A folding drone arm is rooted in the hub by a short stub, which you are to design. Take its inner end as zero, measuring outward.

The hub's plates are 50 mm apart, and clamps that need at least 4 mm above and below the stub hold it at 11 and 101 mm. There a vertical 6 mm shoulder screw enters from each plate, into a 35.65 mm square core bonded inside.

At the outer end the fold joint's square spigot, also 35.65 mm, is bonded 34 mm deep; its shoulder stands at 173 mm. M4 screws enter the spigot from both flanks, 10 and 25 mm from that end.

The rotor lifts with up to 255 N, 862 mm from zero. Two 5.5 mm power leads and a signal lead pass inside. Spray reaches it. Each drone has two; build 200 drones a year.

A square tube fits the square spigot and cores and cannot turn in its clamps. I choose 40 × 40 mm with a 2 mm wall: the 36 mm bore leaves 0.35 mm for epoxy, and 5 mm stays above and below for the clamps.

The worst section is at the outer clamp, where the moment is 255 N × 761 mm = 194 N m. With the screw holes taken out of the top and bottom walls that gives about 64 MPa, without counting the bonded core. 6061-T6 carries this easily.

The tube is sawn to 173 mm, drilled and anodised. The vertical holes at 11 and 101 mm are 6 mm and reamed for the shoulder screws, since these take the moment in shear. The flank holes are 4.5 mm clearance, because the spigot has the threads.

The part in build123d (millimetres):

```python
"""Rear stub."""

from build123d import *

CLEAR = {3: 3.4, 4: 4.5, 5: 5.5}
FITTED_D = 6
RIVET_NUT = {4: (6, 7.4, 0, 9.5), 5: (7, 10, 1, 9.5)}  # hole, head, how far the head stands proud (0: countersunk), length as set
UP = (0, 0, 1)
LEFT = (0, 1, 0)
TO_FOLD = {"end": 480, "front": 603, "rear": 655}
TO_STUB = {"end": 630, "front": 862, "rear": 862}
STUB_CLAMPS = {"end": (9, 72), "front": (11, 101), "rear": (11, 101)}  # from the stub's inner end
STUB_W, STUB_WALL, STUB_R = 40, 2, 4
STUB_SCREWS = (10, 25)  # from the stub's outer end
ANTENNA_AT = 182
FOLD_HEAD = 34


def rod(d, start, along, length):
    return Solid.make_cylinder(d / 2, length, Plane(origin=start, z_dir=along))


def holes(d, mouths, along, depth):
    add([rod(d, mouth, along, depth) for mouth in mouths], mode=Mode.SUBTRACT)


def stub_length(kind):
    return TO_STUB[kind] - TO_FOLD[kind] - FOLD_HEAD


kind = "rear"

length = stub_length(kind)
with BuildPart() as tube:
    with BuildSketch(Plane.YZ):
        RectangleRounded(STUB_W, STUB_W, STUB_R)
        RectangleRounded(STUB_W - 2 * STUB_WALL, STUB_W - 2 * STUB_WALL, STUB_R - STUB_WALL, mode=Mode.SUBTRACT)
    extrude(amount=length)
    holes(CLEAR[4], [(length - s, -STUB_W / 2, 0) for s in STUB_SCREWS], LEFT, STUB_W)
    holes(FITTED_D, [(s, 0, -STUB_W / 2) for s in STUB_CLAMPS[kind]], UP, STUB_W)
    if kind == "front":
        holes(RIVET_NUT[5][0], [(ANTENNA_AT, 0, -STUB_W / 2)], UP, STUB_WALL)

result = tube.part
```
